Design the edge sheet for the left side of a slewing deck on a tracked machine. It closes the side and the front return, holds the edge of the walkway plate, and takes knocks from rubble. It is no part of the deck's main strength.

Datum is the slew axis; rearward is positive. The space is 200 high, from the deck floor's top to the walkway's top. The floor reaches only 620 to the side, so just the front return can stand on it. The walkway plate's outer edge is 1,272 to the side, its front edge at −842, and the corner between them has a radius of 12. Three cross ribs, 12 thick, end at 1,272 as well, with their front faces at −200, 590 and 1,560. A tail plate ends there too, with its rear face at 2,140. On top, a housing's flat sill lies across the walkway's outer edge and this sheet's. At the front, a cylinder's lug plate has its outer face 403 from the centre line; leave some room to work beside it.

20 a year, outdoors and in hot bays.

One strip with one fold covers both sides, and leaves no welded seam at the corner that gets hit most. The bend line is only 200 long, so the fold is easy although the strip is long.

I use S235, 8 thick, laser-cut. The deck's girders carry the load, so a stronger steel would gain nothing here. The longest stretch between ribs is 958, and along it the walkway plate backs the upper edge.

The side runs 2,990, from the front face at −850 to the tail plate's rear face. The front return runs in to 433 from the centre line, which leaves 30 beside the lug plate for the weld. The fold's inside radius of 12 matches the walkway's corner, so that plate drops in and can be welded right round. Along the side that seam is ground flush on top, because the housing's sill lies across it. The sheet has no holes; it is welded to floor, ribs, tail and walkway, and painted with the deck.

The part in build123d (millimetres):

```python
"""Near skirt."""

import functools
import math
from build123d import *

S235 = "mild steel S235"
DECK_GREY = "#a6b0b6 paint"
FLOOR_Z = 1020
FLOOR_T = 25
DECK_Z = 1245
SKIRT_T = 8
FLOOR_TOP = FLOOR_Z + FLOOR_T
DECK_TAIL = 2140
DECK_HALF = 1280
SKIRT_FRONT = {-1: -850, 1: -940}
LUG_T = 25
OUTER_LUG_Y = 378


def chained(turns):
    """A face through corners, each one point or the three points of an arc."""
    edges = [Edge.make_three_point_arc(*t) for t in turns if len(t) == 3]
    edges += [Edge.make_line(a[-1], b[0]) for a, b in zip(turns, turns[1:] + turns[:1]) if (a[-1] - b[0]).length > 1e-6]
    return Face(Wire(edges))


def rounded(*corners):
    """An outline through corners (x, y), or (x, y, radius) where they are rounded."""
    points, turns = [Vector(*c[:2]) for c in corners], []
    for k, (corner, p) in enumerate(zip(corners, points)):
        a, b = (points[k - 1] - p).normalized(), (points[(k + 1) % len(points)] - p).normalized()
        half = math.radians(a.get_angle(b)) / 2
        r = corner[2] if len(corner) > 2 else 0
        turns.append([p + a * (r / math.tan(half)), p + (a + b).normalized() * (r / math.sin(half) - r), p + b * (r / math.tan(half))] if r else [p])
    return chained(turns)


def strip(points, t, r):
    """The section of a sheet folded along this centre line, with bends of inside radius r."""
    points = [Vector(*p) for p in points]
    heads = [(b - a).normalized() for a, b in zip(points, points[1:])]
    lefts = [Vector(-h.Y, h.X) for h in heads]

    def face_line(s):
        bends = [(*tuple(p + (m + n) * (s * t / 2 / (1 + m.dot(n))))[:2], r + t * (s * m.cross(n).Z < 0)) for p, m, n in zip(points[1:], lefts, lefts[1:])]
        return [tuple(points[0] + lefts[0] * s * t / 2)[:2], *bends, tuple(points[-1] + lefts[-1] * s * t / 2)[:2]]
    return rounded(*face_line(-1), *face_line(1)[::-1])


PIECES = {}


def listed(entry):
    """Enters a piece in the parts list under its function's name, and builds it once."""
    def register(function):
        folder = function.__name__.removeprefix("make_")
        name = folder.replace("_", " ").capitalize()
        PIECES[name] = entry if "bought" in entry else {"folder": folder, **entry}

        @functools.cache
        @functools.wraps(function)
        def build():
            part = function()
            part.label = name
            return part
        return build
    return register


def made(material, finish, **more):
    return listed({"material": material, "finish": finish, **more})


def skirt(side):
    y, x = side * (DECK_HALF - SKIRT_T / 2), SKIRT_FRONT[side] + SKIRT_T / 2
    with BuildPart() as part:
        with BuildSketch():
            add(strip([(x, side * (OUTER_LUG_Y + LUG_T + 30)), (x, y), (DECK_TAIL, y)], SKIRT_T, 12))
        extrude(amount=DECK_Z - FLOOR_TOP)
    return part.part


@made(S235, DECK_GREY)
def make_near_skirt():
    return skirt(-1)


result = make_near_skirt()
```
